In a four-bar prosthetic knee, a link on each side joins the head to the shin body. This one is for the wearer's right. Sizes in mm from its upper pivot A, x forward, z up; the inner face is the datum plane.
- Lower pivot D at (17.5, -66.2).
- At each pivot it grips a hardened axle, 8.6 across, whose head (12.2 × 2.8, with a 0.2 label) may not stand proud.
- Bronze washers, 14.5 across, run on the inner face.
- Walking pushes it with 2.3 kN, 3 million times.
- Kneeling: leant back 10°, it must land on the body and take 6 kN there. The landing is a hollow of radius 40 between round ears, 11.2 at D and 11.6 at a point 30 behind and 1.5 below D. Its tangents meet 17 behind and 7.5 above D. The body's side face is 0.6 inside the datum plane, its edge there rounded 0.8.
- Room inward there: 9. Outward: 10.
- 1,000 a year, worn in sweat and rain.

Kneeling sets the strength, so I mill the link from 7075-T6 and anodise it. The plate is 7.5 mm thick, with ends of about 9.5 mm radius round the pivots.

Each axle seat is 8.57 mm, a press fit of 0.03. A recess 12.4 mm wide and 3.4 deep swallows the axle's head and label and leaves a 4.1 mm web to grip the axle. With its lead-ins taken off, the web bears 2,300 N / (8.6 × 3.5 mm) = 76 MPa.

The landing is a heel, 6 mm high, on the inner face, so it stays 3 mm clear of what lies inside. Its sole copies the hollow at 10 degrees of lean, to spread the 6 kN instead of meeting it on an edge. The heel runs out upward in a ramp and has a 1 mm root radius, since a sharp step would start a crack. Three holes between the pivots save a little mass.

The part in FreeCAD (millimetres):

```python
"""Right link, drawn flat: from pivot A, X is forward, Y is the brief's z (up) and Z points outward from the inner face.

The four pivots and BODY_SIDE are in the knee's own x and z, where A is at (-2.5, 181).
"""

import math

import FreeCAD as App
import Part
from FreeCAD import Vector


class Eye:
    """A circle that an outline wraps round; hollow if r is negative."""

    def __init__(self, x, z, r):
        self.x, self.z, self.r = x, z, r


def between(p, q):
    return (q[0] - p[0], q[1] - p[1])


def toward(p, length, degrees):
    return (p[0] + length * math.cos(math.radians(degrees)), p[1] + length * math.sin(math.radians(degrees)))


def heading(p, q):
    return math.degrees(math.atan2(q[1] - p[1], q[0] - p[0]))


PIVOT_A = (-2.5, 181)  # upper front: the knee centre
PIVOT_B = (-21, 173.3)  # upper rear
PIVOT_C = (-15, 113.3)  # lower rear
PIVOT_D = (15, 114.8)  # lower front
FLEXION = 135  # head against shin, where the flexion bumpers touch
OVERTRAVEL = 3  # the bumpers give this much, then the heels of the front links land on the body


def linkage(flexion):
    """Degrees by which the front and rear links have leant back at that flexion."""
    cross = toward((0, 0), math.dist(PIVOT_A, PIVOT_B), heading(PIVOT_A, PIVOT_B) + flexion)
    centre = between(cross, PIVOT_C)
    front, rear, base = math.dist(PIVOT_D, PIVOT_A), math.dist(PIVOT_C, PIVOT_B), math.dist(PIVOT_D, centre)
    lean = heading(PIVOT_D, centre) % 360 - math.degrees(math.acos((front**2 + base**2 - rear**2) / (2 * front * base)))
    return lean - heading(PIVOT_D, PIVOT_A), heading(centre, toward(PIVOT_D, front, lean)) - heading(PIVOT_C, PIVOT_B)


HEEL_LEAN = linkage(FLEXION + OVERTRAVEL)[0]  # front links against the body, 10
PRESS = 0.03  # interference of the pressed pieces
LEAD_IN = 0.3  # chamfer at bores and shaft ends
AXLE_D = 8
AXLE_STEP_D = AXLE_D + 2 * LEAD_IN
LINK_T, LINK_ROUND = 7.5, 1.5  # thickness
LINK_D = between(PIVOT_A, PIVOT_D)
LINK_OUTLINE = [Eye(0, 0, 9.6), (7.3, -19.3, 16.5), (-7, -51, 3), Eye(*LINK_D, 9.5), (21, -43, 72), (22.9, -10.5, 43)]
LINK_HOLES = [(12.4, -25.6, 4.2), (10.6, -36.6, 7.2), (8.9, -50.8, 11)]  # x, z, diameter
RECESS_D, RECESS_DEPTH, RECESS_EDGE = 12.4, 3.4, 0.8
LINK_WEB = LINK_T - RECESS_DEPTH
HEEL_T, HEEL_X, HEEL_CORNER, HEEL_ROOT = 6, 1, 1.5, 1  # inside the link's rear corner: it takes a kneeling wearer's weight to the saddle between the body's ears
HEEL_FULL, HEEL_TOP, HEEL_BLEND = -50, -35, 10  # it runs out upward in a ramp
HEEL_BACK, HEEL_LOW, HEEL_RIM = -12, -59, 2  # the link's inner edge has no chamfer beside it
HEEL_SIDE = [(HEEL_LOW, -HEEL_T), (HEEL_FULL, -HEEL_T), (HEEL_TOP, 0, HEEL_BLEND), (HEEL_TOP + HEEL_RIM, 0), (HEEL_TOP + HEEL_RIM, LEAD_IN), (HEEL_LOW, LEAD_IN)]  # along the link, across
REAR_EAR_R, FRONT_EAR_R = 11.6, 11.2
BODY_SIDE = [(-40, 0), (23, 0), (23, 104), Eye(*PIVOT_D, FRONT_EAR_R), (-2, 122.3, 40), Eye(*PIVOT_C, REAR_EAR_R), (-22.3, 102.1, 3.2), (-40, 92.8)]


def unit(angle):
    return complex(math.cos(angle), math.sin(angle))


def outline(corners):
    """A face of lines and arcs, anticlockwise: (x, z) is a sharp corner, (x, z, r) a rounded one, an Eye a circle to wrap."""
    spots = [(complex(c.x, c.z), c.r) if isinstance(c, Eye) else (complex(*c[:2]), 0) for c in corners]
    ways = [(q - p) / abs(q - p) * unit(-math.asin((s - r) / abs(q - p))) for (p, r), (q, s) in zip(spots, spots[1:] + spots[:1])]
    bends = []
    for corner, (centre, r), way_in, way_out in zip(corners, spots, ways[-1:] + ways, ways):
        change = way_out / way_in
        turn = math.atan2(change.imag, change.real)
        if r:
            turn %= math.copysign(math.tau, r)
        elif len(corner) == 3:
            r = math.copysign(corner[2], turn)
            centre += way_in * r * (1j - math.tan(turn / 2))
        bends.append([centre - 1j * way_in * r * unit(turn * k) for k in (0, 0.5, 1)])
    edges = []
    for bend, following in zip(bends, bends[1:] + bends[:1]):
        start, middle, end, onward = [Vector(p.real, p.imag, 0) for p in (*bend, following[0])]
        if start.distanceToPoint(end) > 1e-6:
            edges.append(Part.Arc(start, middle, end).toShape())
        if end.distanceToPoint(onward) > 1e-6:
            edges.append(Part.LineSegment(end, onward).toShape())
    return Part.Face(Part.Wire(edges))


def heel_block():
    """Its sole has the curve of the body's saddle."""
    block = Part.makeBox(HEEL_X - HEEL_BACK, -HEEL_LOW, HEEL_T, Vector(HEEL_BACK, HEEL_LOW, -HEEL_T))
    body = outline(BODY_SIDE).extrude(Vector(0, 0, HEEL_T))
    body = body.translated(Vector(-PIVOT_A[0], -PIVOT_A[1], -HEEL_T))
    body = body.rotated(Vector(*LINK_D, 0), Vector(0, 0, 1), -HEEL_LEAN)
    block = block.cut(body)
    upright = [e for e in block.Edges if abs(e.CenterOfMass.x - HEEL_X) < 1e-4 and abs(e.CenterOfMass.z + HEEL_T / 2) < 1e-4]
    return block.makeFillet(HEEL_CORNER, [min(upright, key=lambda e: e.CenterOfMass.y)])


def link_heel():
    """The flexion stop on a front link's inner face."""
    back, front = HEEL_BACK - HEEL_RIM, HEEL_X + HEEL_RIM
    plate = Part.makeBox(front - back, HEEL_RIM - HEEL_LOW, LEAD_IN, Vector(back, HEEL_LOW, 0))
    heel = plate.fuse(heel_block())
    root = [
        e
        for e in heel.Edges
        if abs(e.CenterOfMass.z) < 1e-4
        and HEEL_BACK - 0.1 < e.CenterOfMass.x < HEEL_X + 0.1
        and HEEL_LOW + 0.1 < e.CenterOfMass.y < 0.1
    ]
    heel = heel.makeFillet(HEEL_ROOT, root)
    side = outline(HEEL_SIDE)
    side.Placement = App.Placement(Vector(back, 0, 0), App.Rotation(Vector(1, 1, 1), 120))  # X along Y, Y along Z
    heel = heel.common(side.extrude(Vector(-2 * back, 0, 0)))
    around = outline(LINK_OUTLINE).extrude(Vector(0, 0, 2 * HEEL_T))
    return heel.common(around.translated(Vector(0, 0, -HEEL_T)))


seat = AXLE_STEP_D - PRESS

link = outline(LINK_OUTLINE).extrude(Vector(0, 0, LINK_T))
link = link.makeFillet(LINK_ROUND, [e for e in link.Edges if abs(e.CenterOfMass.z - LINK_T) < 1e-4])
for x, z, d in LINK_HOLES:
    link = link.cut(Part.makeCylinder(d / 2, LINK_T + 2, Vector(x, z, -1)))
    link = link.cut(Part.makeCone(d / 2, d / 2 + LEAD_IN, LEAD_IN, Vector(x, z, LINK_T - LEAD_IN)))
for x, z in ((0, 0), LINK_D):
    link = link.cut(Part.makeCylinder(seat / 2, LINK_T + 2, Vector(x, z, -1)))
    link = link.cut(Part.makeCylinder(RECESS_D / 2, RECESS_DEPTH + 1, Vector(x, z, LINK_WEB)))


def circles(shape, radius, height):
    """The shape's round edges of that radius at that height."""
    return [e for e in shape.Edges if isinstance(e.Curve, Part.Circle) and abs(e.Curve.Radius - radius) < 1e-4 and abs(e.CenterOfMass.z - height) < 1e-4]


link = link.makeChamfer(RECESS_EDGE, circles(link, RECESS_D / 2, LINK_T))
link = link.makeChamfer(LEAD_IN, circles(link, seat / 2, LINK_WEB))
link = link.makeChamfer(LEAD_IN, [e for e in link.Edges if abs(e.CenterOfMass.z) < 1e-4])

result = link.fuse(link_heel()).removeSplitter()
Part.show(result)
```
